An optical switch tells a fraction collector where its carriage's travel begins, and this piece on the carriage must interrupt its beam at least 3 mm before the end stop. The carriage's end face moves squarely toward a post and stops 4 mm from it; the beam lies 7 mm beyond the post's near face, in a level slot 3.1 mm wide, in a switch that stands 10.8 mm out from the post's rear face with solid ears for the first 3 mm. Two M3 threads in the end face lie 7 mm above the slot's middle, one 1.5 mm behind the plane of the post's rear face and one 6 mm ahead of it; 300 a year, in a place that may be splashed.

At the stop the beam is 4 + 7 = 11 mm from the carriage's end face. A blade 15 mm long therefore breaks it 4 mm before the stop, which meets the 3 mm asked.

I cut the piece from 1 mm stainless steel 304 and fold it once. A 1 mm blade has just over 1 mm of air on each side in the 3.1 mm slot, and stainless needs no coating against splashes.

The blade is 8 mm wide and starts 4 mm behind the post's rear face, so it passes the switch's ears by 1 mm. The foot lies flat on the end face and runs forward past both threads, which makes the piece 22 mm long over all. At 1 mm thick, it still leaves room for low screw heads in the last 4 mm before the post.

Only a strip 5.5 mm wide is bent. Blade and foot are cut free beside it, so each keeps its own width and the fold stays small.

The part in build123d (millimetres):

```python
"""Home flag: x points up, y from the carriage's end face toward the post, z forward.

The origin lies on the end face, 12 mm behind the plane of the post's rear face and 0.5 mm below the slot's middle.
"""

from build123d import *

CLEAR = {3: 3.4, 4: 4.5}
FLAG_T, FLAG_FOOT, FLAG_H, FLAG_BLADE_H, FLAG_ROOT, FLAG_BEND = 1, 12, 22, 8, 5.5, (5.5, 11)
X_BLADE = 15
FLAG_SCREWS = [(7.5, 10.5), (7.5, 18)]
HIGH = (Align.CENTER, Align.CENTER, Align.MAX)
BACK = (0, 1, 0)


def facing(way, *point):
    """A place whose z axis points this way."""
    return Location(Plane(point, z_dir=way))


def nearest(sketch, point):
    return sketch.vertices().sort_by_distance(tuple(point))[0]


def strip(path, t, r=None):
    """The section of a folded sheet: the metal lies to the left of the path, r is the inside radius."""
    path, r = [Vector(p) for p in path], r or t
    ways = [(b - a).normalized() for a, b in zip(path, path[1:])]
    lefts = [Vector(-w.Y, w.X) for w in ways]
    other = [p + (a + b) * t / (1 + a.dot(b)) for p, a, b in zip(path, lefts[:1] + lefts, lefts + lefts[-1:])]
    with BuildSketch() as section:
        Polygon(*[(p.X, p.Y) for p in path + other[::-1]], align=None)
        for k in range(1, len(path) - 1):
            outer, inner = (path[k], other[k]) if ways[k - 1].cross(ways[k]).Z > 0 else (other[k], path[k])
            fillet(nearest(section, outer), r + t)
            fillet(nearest(section, inner), r)
    return section.sketch


def bore(d, depth):
    """A flat-ended hole, down from each of the current places."""
    Cylinder(d / 2, depth, align=HIGH, mode=Mode.SUBTRACT)


blade = X_BLADE

(low, high), free = FLAG_BEND, 2 * FLAG_T + 0.5
with BuildPart() as flag:
    with BuildSketch(Plane.XY.offset(low)):
        add(strip([(0, FLAG_ROOT), (0, 0), (FLAG_FOOT, 0)], FLAG_T))
    extrude(amount=high - low)
    with Locations((0, free, 0)):
        Box(FLAG_T, blade - free, FLAG_BLADE_H, align=Align.MIN)
    with Locations((free, 0, low)):
        Box(FLAG_FOOT - free, FLAG_T, FLAG_H - low, align=Align.MIN)
    with Locations(*[facing(BACK, u, FLAG_T, v) for u, v in FLAG_SCREWS]):
        bore(CLEAR[3], FLAG_T)

result = flag.part
```
